- Keeps two lift chains in their sheaves when they go slack, for example when the forks land on something.
- Datum: the sheaves' common axis. The sheaves are centred 85 mm to each side of the middle and are 34 mm wide, with flanges 104 mm across.
- The chains run over the top half. Their outer edge is at a radius of 55 mm, and they lie 12 mm deep between the flanges.
- Two posts end 58 mm above the axis, 35 mm to each side of the middle, with M6 screws from above.
- The whole group rises and falls. A carriage plate passes 64 mm behind the axis, its ribs pass 111 mm to each side of the middle, and a bulkhead stands 66 mm ahead of the axis.
- No steady load, only the push of a loose chain. 300 a year.

A loose chain must never rise out of its 12 mm groove, so a small, even gap matters more than strength. The guard is a 3 mm sheet with a flat top and a wing at 45° on each side. All three inner faces lie 58 mm from the axis, so a chain can lift only 3 mm where it passes closest.

It is 208 mm long and covers both sheaves to just past their outer faces, with 7 mm left to the passing ribs. The wings are 38 mm long and end about 53 mm from the axis, front and rear. That leaves over 11 mm to the passing carriage plate.

Mild steel S235, laser cut with two bends, is cheap and stiff enough here. A rolled arc would follow the chain more closely, but needs another process. Two 6.6 mm holes, 70 mm apart, match the posts. As the posts set the height, the guard needs no adjustment.

CAD program (build123d, mm):

```python
"""Chain guard. About the sheaves' common axis: it keeps slack chains in their grooves."""

import math
from build123d import *

GUARD_R, GUARD_HALF, GUARD_WING, GUARD_ANGLE = 58, 104, 38, 45  # 3 mm over the chains, which lie 12 mm deep in the sheaves
GUARD_POSTS = 70
BRACKET_T = 3
CLEAR = {3: 3.4, 4: 4.5, 5: 5.5, 6: 6.6, 8: 9, 10: 11, 16: 17}
SIDES = (-1, 1)
DOWN = (Align.CENTER, Align.CENTER, Align.MAX)


def sin(a): return math.sin(math.radians(a))


def cos(a): return math.cos(math.radians(a))


def tan(a): return math.tan(math.radians(a))


def grid(across, up): return sorted({(i * across / 2, j * up / 2) for i in SIDES for j in SIDES})


def both_sides(points): return [*points, *[(-p[0], *p[1:]) for p in reversed(points)]]


def outline(corners):
    """A flat face through corners (x, y) or (x, y, radius)."""
    area = sum(a[0] * b[1] - b[0] * a[1] for a, b in zip(corners, [*corners[1:], corners[0]]))
    with BuildSketch(mode=Mode.PRIVATE) as face:
        Polygon(*[c[:2] for c in corners[::1 if area > 0 else -1]], align=None)
        for x, y, radius in (c for c in corners if len(c) > 2 and c[2]):
            fillet(face.vertices().sort_by_distance((x, y, 0))[0], radius)
    return face.sketch


def strip(path, t, inner):
    """The section of sheet or bar t thick, bent along the middle line path; inner: one radius, or one for each bend."""
    points = [Vector(*p) for p in path]
    ways = [(b - a).normalized() for a, b in zip(points, points[1:])]
    radii = inner if isinstance(inner, list) else [inner] * (len(path) - 2)
    left, right = [], []
    for point, a, b, radius in zip(points, [ways[0], *ways], [*ways, ways[-1]], [0, *radii, 0]):
        mitre = Vector(-a.Y - b.Y, a.X + b.X) * (t / 2 / (1 + a.dot(b)))
        turns_left = a.cross(b).Z > 0
        left.append(((point + mitre).X, (point + mitre).Y, radius and radius + t * (not turns_left)))
        right.append(((point - mitre).X, (point - mitre).Y, radius and radius + t * turns_left))
    return outline(left + right[::-1])


def bore(d, depth, *mouths):
    """Flat-ended holes in the part that is being built; each mouth's +z points out of the metal."""
    with Locations(*mouths):
        Cylinder(d / 2, depth, align=DOWN, mode=Mode.SUBTRACT)


t = BRACKET_T
top = GUARD_R + t / 2
half = top * tan(GUARD_ANGLE / 2)
with BuildPart() as guard:
    with BuildSketch(Plane.YZ):
        add(strip(both_sides([(half + GUARD_WING * cos(GUARD_ANGLE), top - GUARD_WING * sin(GUARD_ANGLE)), (half, top)]), t, t))
    extrude(amount=GUARD_HALF, both=True)
    bore(CLEAR[6], t, *[Pos(x, y, GUARD_R + t) for x, y in grid(GUARD_POSTS, 0)])

result = guard.part
```
